Where a robot's cable conduit ends at a wall, its leads run on to plugs that must feel neither pull nor twist. The conduit's gland comes through the wall with an M36 thread and is held by a nut 44 mm across flats and 6 mm thick. The leads form a 25 mm bundle on the gland's axis and are to be tied 40 mm behind the wall, with a tie 4.8 mm wide. They are already in place when this piece is fitted, so it can't be threaded over them. It should hold a pull of 50 N along the bundle and have no edge that chafes. Each robot has two such places, which makes 400 pieces a year.

The gland's nut already clamps against the wall, so the anchor sits under it and needs no screws. An open fork, 50 mm wide with a 36.5 mm slot, slides in from the side past the leads.

From the fork a 20 mm wide strip runs outward, bends back at a knee and passes the nut's corners about 2 mm clear. It then turns straight down along the bundle, touching its side. At 40 mm it narrows to 12 mm over a length of 6 mm, so the tie can't slide.

It is laser cut from 2 mm DC01 and bent twice. A 50 N pull, 31 mm from the knee, bends the strip with 50 × 31 / 13.3 = 117 MPa, below the steel's yield. Tumbling rounds the edges before zinc plating.

CAD program (OpenSCAD, mm):

```openscad
// Cable anchor. Takes the pull and the twist of the leads off their plugs; the fork goes round the gland's thread, under its nut.

$fn = 96;

GLAND_THREAD = 36;
GLAND_HOLE = GLAND_THREAD + 0.5;  // width of the fork's slot, which slides past the gland's thread
ANCHOR_T = 2;
FORK_W = 50;
FORK_X = [-24, 14];
ANCHOR_W = 20;
ANCHOR_NECK = 12;
NECK_L = 6;
ANCHOR_KNEE = 34;
ANCHOR_LEAN = 35;
ANCHOR_DEPTH = 48;
TIE_DEPTH = 40;
BUNDLE_R = 12.5;
ANCHOR_TAB = BUNDLE_R + ANCHOR_T / 2;
ANCHOR_DROP = ANCHOR_T / 2 + (ANCHOR_KNEE - ANCHOR_TAB) / tan(ANCHOR_LEAN);
BEND_R = 1.5 * ANCHOR_T;  // along the middle of the strip
eps = 1;  // overlap of the strip with the fork

function arc(c, r, from, to, steps = 36) =
    [for (i = [0:steps]) let (a = from + (to - from) * i / steps) c + r * [cos(a), sin(a)]];

// centres of the bends at the knee and at the top of the tab
knee = [-ANCHOR_KNEE + BEND_R * tan((90 + ANCHOR_LEAN) / 2), -ANCHOR_T / 2 - BEND_R];
bend = [-ANCHOR_TAB - BEND_R, -ANCHOR_DROP - BEND_R * tan(ANCHOR_LEAN / 2)];

// one face of the strip, at distance s from its middle
function strip_side(s) = concat(
    [[FORK_X[0] + eps, -ANCHOR_T / 2 + s]],
    arc(knee, BEND_R + s, 90, 180 + ANCHOR_LEAN),
    arc(bend, BEND_R - s, ANCHOR_LEAN, 0),
    [[-ANCHOR_TAB - s, -ANCHOR_DEPTH]]
);

module strip_profile() {
    outer = strip_side(ANCHOR_T / 2);
    inner = strip_side(-ANCHOR_T / 2);
    polygon(concat(outer, [for (i = [len(inner) - 1:-1:0]) inner[i]]));
}

module fork_plan() {
    difference() {
        translate([(FORK_X[0] + FORK_X[1]) / 2, 0])
            offset(r = 3)
                square([FORK_X[1] - FORK_X[0] - 6, FORK_W - 6], center = true);
        hull()
            for (x = [0, FORK_W])
                translate([x, 0])
                    circle(d = GLAND_HOLE);
    }
}

difference() {
    union() {
        rotate([90, 0, 0])
            linear_extrude(height = ANCHOR_W, center = true)
                strip_profile();
        translate([0, 0, -ANCHOR_T])
            linear_extrude(height = ANCHOR_T)
                fork_plan();
    }
    for (side = [-1, 1])  // the neck keeps the tie from sliding
        translate([-ANCHOR_TAB, side * ANCHOR_W / 2, -TIE_DEPTH])
            cube([2 * ANCHOR_T, ANCHOR_W - ANCHOR_NECK, NECK_L], center = true);
}
```
